Design the panel that closes the rear of a cabinet base and keeps the case square when it is carried. Heights are from the foot of the case's sides. The panel lies in rebates 6 mm deep and 12 mm wide, whose outer edges are 1,026 mm apart. It may reach from 18 mm below the datum, the underside of the floor, to the counter at 738 mm. Three members lie against its front face: the 18 mm floor just below the datum, a drawer-frame rail 20 mm high centred at 563 mm, and a top rail from 684 to 738 mm. The drawer-frame rail is 1 m long and carries about 40 N at its middle, which the panel must hold up. The room's humidity varies from 35 to 65 %. Yearly need: 200.

A panel over a metre wide must stay flat in its rebates and not push the sides apart as humidity changes. Plywood does both, and 6 mm fills the rebate flush. It is veneered on both faces, and cut out and drilled on the router.

The rectangle is 1,025 x 754 mm. That leaves 1 mm of play across the width and 1 mm at top and bottom, so the panel drops in without trimming.

Screws make it a brace. Each side takes four, along the middle of its rebate. Three rows of five, 200 mm apart, go into the floor, the drawer-frame rail and the top rail. The middle row passes the rail's 40 N into the panel, which is very stiff in its own plane. All 23 holes are 3.5 mm in diameter and countersunk, so no head stands out towards the wall.

CAD program (CadQuery, mm):

```python
"""Buffet back."""

import cadquery as cq
from math import ceil

WIDTH = 1040
FOOT_H = 34
PLINTH_H = 84
BUFFET_H = 684
FRIEZE_H = 54
BOARD = 18
PLY = 6
SETBACK, BACK_REBATE = 1, 12  # a side behind its pilaster's edge
HALF, Z_BUFFET = WIDTH / 2, FOOT_H + PLINTH_H
Z_FRIEZE = Z_BUFFET + BUFFET_H
INSIDE = HALF - SETBACK - BOARD
BACK_EDGE = SETBACK + BOARD - BACK_REBATE  # what the rebate leaves of sides and frames
DRAWER_H = 109
DRAWER_PLAY = 2
RAIL_H = 20
Z_DRAWER = Z_FRIEZE - DRAWER_H - DRAWER_PLAY
Z_WEB = Z_DRAWER - RAIL_H
BACK_SCREW = (3, 25)
BACK_SCREW_PITCH = 200
BUFFET_ROWS = (-BOARD / 2, Z_WEB + RAIL_H / 2 - Z_BUFFET, BUFFET_H + FRIEZE_H - BOARD / 2)  # a back's screws: floor, rear rail, top rail
BOTH = (-1, 1)


def row_screws(z):
    """Across a back."""
    return [(k * BACK_SCREW_PITCH, z) for k in range(-2, 3)]


def side_screws(height):
    """Through a back into the sides' rebates."""
    count = ceil(height / BACK_SCREW_PITCH)
    return [(hand * (INSIDE + BACK_REBATE / 2), (k + 0.5) * height / count) for hand in BOTH for k in range(count)]


def back_screws(height, rows):
    return side_screws(height) + [screw for z in rows for screw in row_screws(z)]


height = BUFFET_H
rows = BUFFET_ROWS

result = (
    cq.Workplane("YZ", origin=(0, 0, (rows[0] + rows[-1]) / 2))
    .rect(WIDTH - 2 * BACK_EDGE - 1, rows[-1] - rows[0] + BOARD - 2)
    .extrude(-PLY)
    .copyWorkplane(cq.Workplane("YZ"))
    .pushPoints(back_screws(height, rows))
    .cskHole(BACK_SCREW[0] + 0.5, 2 * BACK_SCREW[0], 90, depth=BACK_SCREW[1])
)
```
